Eleven bare copper links join the coils of a 400 V class servo motor, and this part holds them apart and in place until they are potted in epoxy; 3,000 a year. Above the rear end of the stator stack, its underside lies at 19 mm, over twelve bobbin cheeks that end at 14.5 mm on a radius of 56.65 mm, each with a groove 6.6 mm wide, and from each tooth's centre line 1.8 mm leads rise at radius 38.0 mm, +10.3° and at radius 55.7 mm, -11.0°. The links are 3 mm wide and 1 mm thick: nine arcs of 40.8 mm radius run from a coil's outer lead to the inner lead of the third coil before it, two short ones join three neighbouring inner leads, a switch header stands on two 2 mm pegs, 4 mm apart at a radius of 54.7 mm and +4.0° from the centre line of the middle one of three neighbouring coils with thermal switches, and everything must stay between radii of 33.6 and 60.7 mm.

All links lie in one plane, so a flat ring from 35 to 58 mm radius with a 1.5 mm floor can carry them. Ribs 2 mm high follow both sides of every link's arc with 0.15 mm of play. They place the links and stand between phases, so the links' spacing does not depend on how the resin flows.

Twelve feet rest on the bobbin cheeks. A tongue on each foot enters the cheek's groove and keeps the tray from turning, so every notch meets its lead. But the tray also fits one or more whole teeth (30° each) off, which would put the header and the links on the wrong coils, so whoever fits it must first bring the two peg holes over the middle coil of the three with thermal switches.

The notches are 2.6 mm wide for 1.8 mm wire and open to the inner or outer rim, so a lead that stands slightly off can still be eased in. Two holes take the header's pegs.

PPS-GF40 withstands the winding's heat and fills thin ribs. The mould parts at the underside of the floor, with ribs on one side and feet on the other, so it needs no slides.

The part in build123d (millimetres):

```python
"""Link tray."""

from functools import cache
from math import atan2, cos, degrees, dist, hypot, radians, sin
from build123d import *

STACK_AT = 50
TEETH, SHEETS, SHEET_T = 12, 436, 0.35                  # thin sheet, since the flux turns at 200 Hz
CORE_L = SHEETS * SHEET_T
STACK_END = STACK_AT + CORE_L
HALF_PITCH = 180 / TEETH
COIL_END = 56
CHEEK_T = 1.3
OUTER_CHEEK = (22, 14.5)
WIRE_D, WIRE_PITCH, LAYERS = 1.8, 1.92, (10, 8, 6)      # turns in each layer
FIRST_TURN, INNER_LAYER = 37.35, 6.8
START_LEAD = (FIRST_TURN, INNER_LAYER)
END_LEAD = (FIRST_TURN + (LAYERS[0] - 1) * WIRE_PITCH, -INNER_LAYER - 2 * WIRE_PITCH)
TRAY_AT, TRAY_IN, TRAY_R, TRAY_FLOOR, TRAY_RIB, TRAY_RIB_H, LEAD_NOTCH = STACK_END + 19, 35, 58, 1.5, 1.1, 2, 2.6
LINK_T = 1
LINK_W = 3
LINK_BEND = 1
LINK_STUB = 2
LINK_PLAY = 0.15
PHASE_LINK_BOW = 35                                     # degrees between its chord and each end
TERMINAL_TEETH = (10, 11, 0)
STAR_TEETH = (7, 8, 9)
SWITCH_SIZE = (15, 5.4, 2.4)
SLEEVE_T = 0.5
SWITCH_GROOVE = SWITCH_SIZE[1] + 2 * SLEEVE_T + 0.2
HEADER_PEG = 2


def polar(r, angle):
    return r * cos(radians(angle)), r * sin(radians(angle))


def turned(point, angle):
    """The point (x, y, ...) turned about z."""
    c, s = polar(1, angle)
    return (point[0] * c - point[1] * s, point[0] * s + point[1] * c, *point[2:])


def outline(corners, plane=Plane.XY):
    """A sketch through corners (x, y) or (x, y, radius)."""
    with BuildSketch(plane) as sketch:
        Polygon(*[c[:2] for c in corners], align=None)
        for radius in {c[2] for c in corners if len(c) > 2}:
            spots = [Vector(*c[:2]) for c in corners if c[2:] == (radius,)]
            fillet([v for v in sketch.vertices() if any((Vector(v) - s).length < 1e-4 for s in spots)], radius)
    return sketch.sketch


def section(*corners):
    """A half section (radius, z) to revolve about z."""
    return outline(corners, Plane.XZ)


TOOTH_ANGLES = [2 * HALF_PITCH * k for k in range(TEETH)]
PHASE_LEADS = [turned(END_LEAD, TOOTH_ANGLES[k]) for k in TERMINAL_TEETH]
TERMINAL_R, TERMINAL_ANGLE = hypot(*END_LEAD), degrees(atan2(*PHASE_LEADS[0][::-1]))
HEADER_ANGLE = TERMINAL_ANGLE - HALF_PITCH
HEADER = polar(TERMINAL_R, HEADER_ANGLE)
OUTER_CHEEK_AT = COIL_END + CHEEK_T / 2
LINKED_TEETH = [k for k in range(TEETH) if k not in TERMINAL_TEETH]
PHASE_LINK = (END_LEAD, turned(START_LEAD, -90), PHASE_LINK_BOW)
STAR_LINK = (turned(START_LEAD, 2 * HALF_PITCH), START_LEAD, HALF_PITCH)
LINK_REACH = LINK_STUB + LINK_BEND + LINK_T + WIRE_D / 2      # from the end of a link's arc to the middle of its lead


def link_arc(first, second, bow):
    """A link lies along x between its two leads, and bows toward y. Returns its arc's centre and radius, and the frames at the arc's ends, x toward the leads."""
    c, s = polar(1, bow)
    x, y = dist(first, second) / 2 - LINK_REACH * c, LINK_REACH * s
    return (0, y - x / s * c), x / s, [Location((-x, y), 180 + bow), Location((x, y), -bow)]


def link_place(first, second, bow):
    return Location(((first[0] + second[0]) / 2, (first[1] + second[1]) / 2), degrees(atan2(second[1] - first[1], second[0] - first[0])))


def link_band(link, inside, outside):
    """A strip along the link's arc, between two distances from its middle line."""
    centre, radius, _ = link_arc(*link)
    with BuildSketch() as band:
        with Locations(centre):
            Circle(radius + outside)
            Circle(radius + inside, mode=Mode.SUBTRACT)
            Polygon((0, 0), polar(2 * radius, 90 - link[2]), polar(2 * radius, 90 + link[2]), align=None, mode=Mode.INTERSECT)
    return band.sketch


PHASE_LINKS = [Rot(0, 0, TOOTH_ANGLES[k]) * link_place(*PHASE_LINK) for k in LINKED_TEETH]
STAR_LINKS = [Rot(0, 0, TOOTH_ANGLES[k]) * link_place(*STAR_LINK) for k in STAR_TEETH[:2]]
HEADER_PEGS = [(-1, -2), (-1, 2)]


@cache
def make_link_tray():
    """Stands on the end caps' outer cheeks, with a tongue in each groove. Ribs place the links and part the phases; the leads pass in notches.
    z = 0 is the underside of the floor, 19 mm beyond the rear end of the stack, with z pointing away from the stack; one tooth lies along x."""
    foot, near = TRAY_AT - STACK_END - OUTER_CHEEK[1], LINK_W / 2 + LINK_PLAY
    with BuildPart() as tray:
        revolve(section((TRAY_IN, 0), (TRAY_R, 0), (TRAY_R - 0.05, TRAY_FLOOR), (TRAY_IN + 0.05, TRAY_FLOOR)))
        for link, places in ((PHASE_LINK, PHASE_LINKS), (STAR_LINK, STAR_LINKS)):
            with BuildSketch(Plane.XY.offset(TRAY_FLOOR)):
                with Locations(*places):
                    add([link_band(link, near, near + TRAY_RIB), link_band(link, -near - TRAY_RIB, -near)])
            extrude(amount=TRAY_RIB_H, dir=(0, 0, 1), taper=2)
        for width, depth in ((2 * SWITCH_GROOVE, foot), (SWITCH_GROOVE, foot + 2.5)):
            with BuildSketch():
                with PolarLocations(OUTER_CHEEK_AT, TEETH):
                    Rectangle(CHEEK_T, width)
            extrude(amount=-depth, taper=1)
        with BuildSketch():
            for lead, way in ((START_LEAD, -1), (END_LEAD, 1)):
                with PolarLocations(hypot(*lead) + 2 * way, TEETH, degrees(atan2(lead[1], lead[0]))):
                    SlotCenterToCenter(4, LEAD_NOTCH)
            with Locations(Location(HEADER, HEADER_ANGLE)):
                with Locations(*HEADER_PEGS):
                    Circle(HEADER_PEG / 2 + 0.05)
        extrude(amount=TRAY_FLOOR, mode=Mode.SUBTRACT)
    return tray.part


result = make_link_tray()
```
